Under a walking robot's deck hangs a housing for its battery, charger and cable entries. Millimetres; x=0 on the middle line, nose toward −y, deck underside z=−5.6.
- Deck screws, 2 mm: (±12.5,−40.3), (±15.78,31).
- Battery 25x55x13.5, centre y=−4.5, changed from below; foam pad above it. It may swell.
- Battery socket 5.2x10.2 hangs through at (0,32.5).
- Charger board, upper face z=−8: screws (±7.5,35.2) up into the deck. Its header's four leads stand 1.8 above that face at x=9, y=41.5 to 47.5. USB-C socket 8.94x3.16 at x=3.5, z=−11.2, mouth at y=58; plugs up to 12.35x6.5.
- Eight cable looms, 4.4 thick: front x=±7.5; each side y=14.5 and 22.5; tail x=±13. They arrive with plugs on and get pulled. Servo leads rise to the deck at x=±16, y=−17 to 11.
- Lid below, M2 screws at (0,−39), (−6,54.4), removed now and then.
- Tray and lid stay above z=−24.5.
- 50 a year.

Looms with plugs on can't be threaded through round holes of their own size, so all eight gates are 5 mm slots that open toward the lid. A loom is laid in, and a tie behind the wall takes the pull. Between the two gates on each side only a narrow tooth is left, so it is cut down to 9.6 mm and thickened outward by 3 mm.

I print the tray in PLA on the face that meets the deck. Gates and pockets then open upward. Walls and roof are 1.6 mm, and the rim lies at z = −21.44, which leaves 3 mm for the lid.

The roof is cut away over the battery, which gives room for the pad and for swelling. Four guides and a stop hold the battery with 0.5 mm of play, and the front lid post stops its other end. Both posts take brass inserts, because the lid comes off again.

A recess of 12.6 by 7 mm, 0.5 mm deep, brings the tail wall level with the USB-C mouth, so a plug goes right home.

The model, in CadQuery:

```python
"""Battery tray."""

import cadquery as cq

LAYER = 0.16
LEAD_IN = 0.3
FIT = 0.3  # a side, where a printed face slides past another
SNUG = 0.1  # a side, where one print is pushed into another that locates it
CLEAR_D = 2.3
INSERT = (3, 3)  # M2 heat-set insert, for the covers that come off: its hole and its length
PILOT_DEPTH = {"holder": 12, "claw": 7, "seat": 5, "stub": 7, "carrier": 5.5, "tray": 5.1, "charger": 30 * LAYER, "insert": 4.5}
RAMP = 2.4
DECK_Z = (-5.6, -RAMP)
DECK_SLOT_Y = (-17, 11)
HOOD_W = 41
HOOD_WALL = 12 * LAYER
BOSS_D = 5
PCB_T = 1.6
PH_PITCH = 2  # JST PH
LEAD_RELIEF = 2.8
DRIVER_Y = 6.5
XT30 = (5.2, 10.2)
XT30_Y = 26
TRAY_W = 40
TRAY_Y = (-44, 58.5)
TRAY_R = (4, 6)  # front and rear
TRAY_WALL = 10 * LAYER
TRAY_ROOF = DECK_Z[0] - TRAY_WALL
TRAY_RIM = DECK_Z[0] - 99 * LAYER
LID_SCREWS = [(0, -39), (-6, 54.4)]  # the rear one stands beside the charge socket
POST_W = 7
TRAY_FRONT_SCREW = (12.5, -40.3)
TRAY_REAR_SCREW = (HOOD_W / 2 - HOOD_WALL - FIT - BOSS_D / 2, 31)
BAY = (51, 20.5, 18.5)  # width, length and y of the part where the side looms come in
GATE_W = 5
FRONT_GATE = (7.5, -15.3)  # x and z
MIDDLE_GATE = (14.5, -12)  # y and z
REAR_GATE = (22.5, -12)  # y and z
TAIL_GATE = (13, -10.9)  # x and z
TOOTH = (3, 60 * LAYER)  # how far it stands out, and its height
BATTERY = (25, 55, 13.5)
BATTERY_Y = -4.5
BATTERY_PLAY = 0.5
GUIDE = (1.2, 9, 6.3)  # thickness, length and height of the battery's guides
GUIDE_Y = (-23, 18)
TRAY_SCREWS = [(side * x, y) for x, y in (TRAY_FRONT_SCREW, TRAY_REAR_SCREW) for side in (1, -1)]
USB = (8.94, 6.8, 3.16)
USB_PLUG = (12.6, 7)  # room for the largest overmould that the standard allows, 12.35 x 6.5
CHARGER_Z = TRAY_ROOF - 5 * LAYER
CHARGER_NOSE = (11, TRAY_Y[1] - TRAY_WALL - SNUG)  # width and end
CHARGER_SCREWS = [(side * 7.5, 35.2) for side in (1, -1)]
PORT_X = 3.5
PORT_OUT = 1.2  # of the socket's mouth beyond the board
PORT_Y = CHARGER_NOSE[1] + PORT_OUT - USB[1] / 2
CHARGE_HEADER = (9, 44.5)
CHARGE_WIRES = 4
CHARGER_RESTS = [(PORT_X, PORT_Y), (PORT_X, CHARGE_HEADER[1])]


def gate_plane(name, side):
    """A gate of the tray, in the middle of its wall: z points into the tray, x toward the lid."""
    half = TRAY_WALL / 2
    origin, inward = {
        "front": ((side * FRONT_GATE[0], TRAY_Y[0] + half, FRONT_GATE[1]), (0, 1, 0)),
        "middle": ((side * (BAY[0] / 2 - half), *MIDDLE_GATE), (-side, 0, 0)),
        "rear": ((side * (BAY[0] / 2 - half), *REAR_GATE), (-side, 0, 0)),
        "tail": ((side * TAIL_GATE[0], TRAY_Y[1] - half, TAIL_GATE[1]), (0, -1, 0)),
    }[name]
    return cq.Plane(origin=origin, xDir=(0, 0, -1), normal=inward)


GATES = [gate_plane(name, side) for name in ("front", "middle", "rear", "tail") for side in (1, -1)]


def block(x, y, z):
    """A box between two values on each axis."""
    middle = (sum(x) / 2, sum(y) / 2, sum(z) / 2)
    return cq.Workplane("XY", origin=middle).box(abs(x[1] - x[0]), abs(y[1] - y[0]), abs(z[1] - z[0]))


def about(size, middle=0):
    return (middle - size / 2, middle + size / 2)


def facing_nose(y):
    """The plane at y, with the body's x and z as its own x and y."""
    return cq.Workplane("XZ", origin=(0, y, 0))


def tray_outline(z):
    """The tray's outline from above, filled between those two heights."""
    tray = block(about(TRAY_W), TRAY_Y, z)
    tray = tray.edges("|Z and <Y").fillet(TRAY_R[0])
    tray = tray.edges("|Z and >Y").fillet(TRAY_R[1])
    bay = block(about(BAY[0]), about(BAY[1], BAY[2]), z).edges("|Z").fillet(2)
    return tray.union(bay)


def xt30_window(z):
    """The way for the battery's socket, between those two heights."""
    width, length = XT30[0] + 2 * FIT, XT30[1] + 2 * FIT
    window = block(about(width), about(length, DRIVER_Y + XT30_Y), z)
    return window.union(funnel(width, length).translate((0, DRIVER_Y + XT30_Y, z[1] - LEAD_IN)))


def funnel(width, length):
    """The lead-in of a square hole, which opens upward from z = 0."""
    return (
        cq.Workplane("XY")
        .rect(width, length)
        .workplane(offset=LEAD_IN)
        .rect(width + 2 * LEAD_IN, length + 2 * LEAD_IN)
        .loft(combine=True)
    )


top = DECK_Z[0]
battery_y = about(BATTERY[1] + 2 * BATTERY_PLAY, BATTERY_Y)
guide_x, guide_z = BATTERY[0] / 2 + BATTERY_PLAY, (TRAY_ROOF - GUIDE[2], TRAY_ROOF)

part = tray_outline((TRAY_RIM, top))
cavity = (
    part.faces(">Z")
    .wires()
    .toPending()
    .offset2D(-TRAY_WALL)
    .extrude(TRAY_RIM - top, combine=False)
    .translate((0, 0, -TRAY_WALL))
)
part = part.cut(cavity)

# windows for the leads, for the pad and the battery's swelling, and for its socket, and holes for the tray's own screws
part = part.cut(block(about(TRAY_W - 2 * TRAY_WALL), DECK_SLOT_Y, (TRAY_ROOF, top)))
part = part.cut(block(about(2 * guide_x), battery_y, (TRAY_ROOF, top)))
part = part.cut(xt30_window((TRAY_ROOF, top)))
part = part.cut(
    cq.Workplane("XY", origin=(0, 0, top)).pushPoints(TRAY_SCREWS).circle(CLEAR_D / 2).extrude(-TRAY_WALL)
)

# guides and a stop for the battery
for side in (1, -1):
    for y in GUIDE_Y:
        part = part.union(block((side * guide_x, side * (guide_x + GUIDE[0])), about(GUIDE[1], y), guide_z))
part = part.union(block(about(2 * POST_W), (battery_y[1], battery_y[1] + TRAY_WALL), guide_z))
part = part.edges().filter(lambda e: abs(e.Center().z - guide_z[0]) <= 0.1).chamfer(LEAD_IN)

# posts for the lid's inserts: the front one stops the battery
part = part.union(block(about(POST_W), (TRAY_Y[0], battery_y[0]), (TRAY_RIM, TRAY_ROOF)))
part = part.union(
    block(about(POST_W, LID_SCREWS[1][0]), (LID_SCREWS[1][1] - POST_W / 2, TRAY_Y[1]), (TRAY_RIM, TRAY_ROOF))
)
part = part.cut(
    cq.Workplane("XY", origin=(0, 0, TRAY_RIM))
    .pushPoints(LID_SCREWS)
    .circle(INSERT[0] / 2)
    .extrude(PILOT_DEPTH["insert"])
)

# bosses and rests for the charger, and a relief for its header's leads
part = part.union(
    cq.Workplane("XY", origin=(0, 0, CHARGER_Z))
    .pushPoints(CHARGER_SCREWS + CHARGER_RESTS)
    .circle(BOSS_D / 2)
    .extrude(TRAY_ROOF - CHARGER_Z)
)
part = part.cut(
    cq.Workplane("XY", origin=(0, 0, top)).pushPoints(CHARGER_SCREWS).circle(CLEAR_D / 2).extrude(CHARGER_Z - top)
)
part = part.cut(
    block(
        about(LEAD_RELIEF, CHARGE_HEADER[0]),
        about(CHARGE_WIRES * PH_PITCH + 1, CHARGE_HEADER[1]),
        (TRAY_ROOF, top),
    )
)

# the charge socket's port in the tail wall, in a recess that lets a USB-C plug go right home
port = (PORT_X, CHARGER_Z - PCB_T - USB[2] / 2)
part = part.cut(
    facing_nose(TRAY_Y[1]).center(*port).slot2D(USB[0] + 2 * FIT, USB[2] + 2 * FIT).extrude(TRAY_WALL)
)
part = part.cut(
    facing_nose(TRAY_Y[1])
    .center(*port)
    .rect(*USB_PLUG)
    .extrude(TRAY_WALL + SNUG - PORT_OUT)
    .edges("|Y")
    .fillet(1)
)

# gates, open toward the lid: a loom is laid in, and the tie behind the wall takes any pull
for gate in GATES:
    part = part.cut(
        cq.Workplane(gate)
        .circle(GATE_W / 2)
        .extrude(TRAY_WALL / 2 + FIT, both=True)
        .moveTo((top - TRAY_RIM) / 2, 0)
        .rect(top - TRAY_RIM, GATE_W)
        .extrude(TRAY_WALL / 2 + FIT, both=True)
    )
# the tooth between two gates is short and stout
tooth_y = (MIDDLE_GATE[0] + GATE_W / 2, REAR_GATE[0] - GATE_W / 2)
for side in (1, -1):
    tooth_x = (side * (BAY[0] / 2 - TRAY_WALL), side * (BAY[0] / 2 + TOOTH[0]))
    part = part.cut(block(tooth_x, tooth_y, (TRAY_RIM, top)))
    part = part.union(block(tooth_x, tooth_y, (top - TOOTH[1], top)))

result = part
```
